Inside the wall dock of a delivery robot, one piece guides the two charging plungers' tails, takes the push of their springs, and holds two infrared emitters; 3,000 a year, indoors. With the datum midway between the plungers, their 6 mm brass stems pass through 13 mm above and below and slide 4 mm each way at up to 54.6 V and 3 A, often with nobody by, each spring pressing with up to 11 N; at the inner end of that travel their shoulders land on the piece before the robot reaches the housing, and its wheels can push with up to 364 N; the housing's two bosses for 4.2 mm screws stand 28 mm to each side, and the emitters, threaded barrels M8 x 1 with nuts, belong 73 mm to one side, 6 mm above and 12 mm below.

The stems are live and they slide, so the piece should insulate and need no bushes. Acetal does both, and since everything lies in one plane, a flat plate cut from 4 mm sheet is enough; a mould would buy nothing. But acetal burns readily, and a bad contact at 3 A can heat a plunger while nobody watches. So the sheet is glass-epoxy, FR4, which is V0, insulates too, and needs no bushes for the few strokes of a day's dockings.

The plate is 119 x 46 mm with 5 mm corners, long enough to put the emitters on the same piece as the plungers, so their positions depend on one cutting program and not on a second bracket.

Both springs together press with 22 N midway between screws 56 mm apart. Across the two stem holes 33 mm of width is left: 22 × 56 / 4 / (33 × 4² / 6) = 3.5 MPa, which FR4 carries for good. A robot that drives on until the plungers' shoulders land on the plate is the harder case: two wheels of 82.5 mm radius at their peak of 15 N m push with 2 × 15 / 0.0825 = 364 N, and 364 × 56 / 4 / 88 = 58 MPa. That is too close to acetal's yield, some 65 MPa; FR4 bears over 300 MPa in bending.

The stem holes are 6.4 mm, so a plunger can tilt slightly to meet a robot that stands a little askew. The emitters pass through 8.2 mm holes and are clamped by their nuts. The screw holes are 4.5 mm.

The part in CadQuery (millimetres):

```python
"""Plunger carrier. Guides the plungers' stems, and holds the two infrared emitters. Drawn lying flat: in the dock Y points up and Z toward the wall."""

import cadquery as cq

CLEAR = {3: 3.4, 4: 4.5, 5: 5.5, 6: 6.6, 12: 12.5}  # clearance holes
CONTACT_X = 273
CONTACT_Z = (56, 82)
CONTACT_TAB = (254, 54, 66)
JACK_Y = -73
DOCK_X = (288, 383)
DOCK_BOSS = 40
CARRIER_Y = 28
CARRIER_T = 4  # glass-epoxy sheet FR4, V0, as the stems are live
BEAM_PITCH = 18
SIDES = (1, -1)  # right, left


def both(points):
    """Points of the right side, each followed by its twin on the left."""
    return [(p[0], side * p[1], *p[2:]) for p in points for side in SIDES]


JACK, RECEIVER = both([(CONTACT_X, JACK_Y, CONTACT_TAB[2])])
BEAMS = [(DOCK_X[0] + DOCK_BOSS, RECEIVER[1], RECEIVER[2] + side * BEAM_PITCH / 2) for side in SIDES]

carrier = (
    cq.Workplane("XY", origin=(-CARRIER_Y - 8, 0, 0))
    .box(CARRIER_Y + RECEIVER[1] + 18, 46, CARRIER_T, centered=(False, True, False))
    .edges("|Z")
    .fillet(5)
    .faces(">Z")
    .workplane(origin=(0, 0, CARRIER_T))
    .rarray(2 * CARRIER_Y, 1, 2, 1)
    .hole(CLEAR[4])
    .rarray(1, CONTACT_Z[1] - CONTACT_Z[0], 1, 2)
    .hole(2 * 3.2)
    .pushPoints([(y, z - sum(CONTACT_Z) / 2) for _, y, z in BEAMS])
    .hole(2 * 4.1)
)

result = carrier
```
